A robot's head has a small camera that looks at the ceiling from inside a screwed-on round housing. One piece must seat the camera and give that housing its thread, so that the housing also clamps a plastic cap. Datum: the top face of the bracket underneath, on the axis.

- Bracket: 1.5 mm sheet with a 20 mm centre hole. It takes M3 screws from below at (-12, 12) and (12, -12), and lets longer ones through at (-12, -12) and (12, 12).
- Cap: lies on the bracket, 2.5 mm thick, with a 48.6 mm hole.
- Housing: M48 x 1.5 inside thread, 10 mm long, bearing on the cap. It is removed by hand at every lamp change.
- Camera: 32 x 32 base, 36 mm high, M3 threads 6 deep at (-12, -12) and (12, 12). Its USB plug must pass downwards.
- The housing's window is 50.5 mm up.

Make 300 a year.

The thread is the main feature and everything else lies round its axis, so this is a turned ring. I choose 6061-T6, which takes a clean M48 x 1.5 thread.

It is 10 mm high. The cap hides the first 2.5 mm and the chamfer takes 1 mm, so 6.5 mm of thread is left for the housing, a little over four turns. That is ample for a joint tightened by hand. The camera's lens then ends 46 mm up, 4.5 mm under the window.

A 20 mm bore matches the bracket's hole and lets the plug through. Round it are four small holes, drilled in a jig. Two are tapped M3 and hold the ring to the bracket; the other two are 3.4 mm, and the camera's own screws pass through them from below. The ring therefore stays in place when the camera is changed.

Both ends have 1 mm chamfers, which help the housing's thread to start.

CAD program (OpenSCAD, mm):

```openscad
// Turret neck. The camera's seat; the turret screws on to its outside, and a USB plug passes its bore.

$fn = 96;

NECK_D = 48;
NECK_H = 10;
NECK_BORE = 20;
CAMERA_SCREWS = [[-12, -12], [12, 12]];
NECK_SCREWS = [[-12, 12], [12, -12]];
CAMERA_SCREW_D = 3.4;
NECK_SCREW_D = 3;
CHAMFER = 1;
eps = 0.01;

module neck_body() {
    r = NECK_D / 2;
    rotate_extrude()
        polygon([
            [0, 0],
            [r - CHAMFER, 0],
            [r, CHAMFER],
            [r, NECK_H - CHAMFER],
            [r - CHAMFER, NECK_H],
            [0, NECK_H]
        ]);
}

module holes(places, d) {
    for (p = places)
        translate([p[0], p[1], -eps])
            cylinder(d = d, h = NECK_H + 2 * eps);
}

difference() {
    neck_body();
    holes([[0, 0]], NECK_BORE);
    holes(CAMERA_SCREWS, CAMERA_SCREW_D);
    holes(NECK_SCREWS, NECK_SCREW_D);
}
```
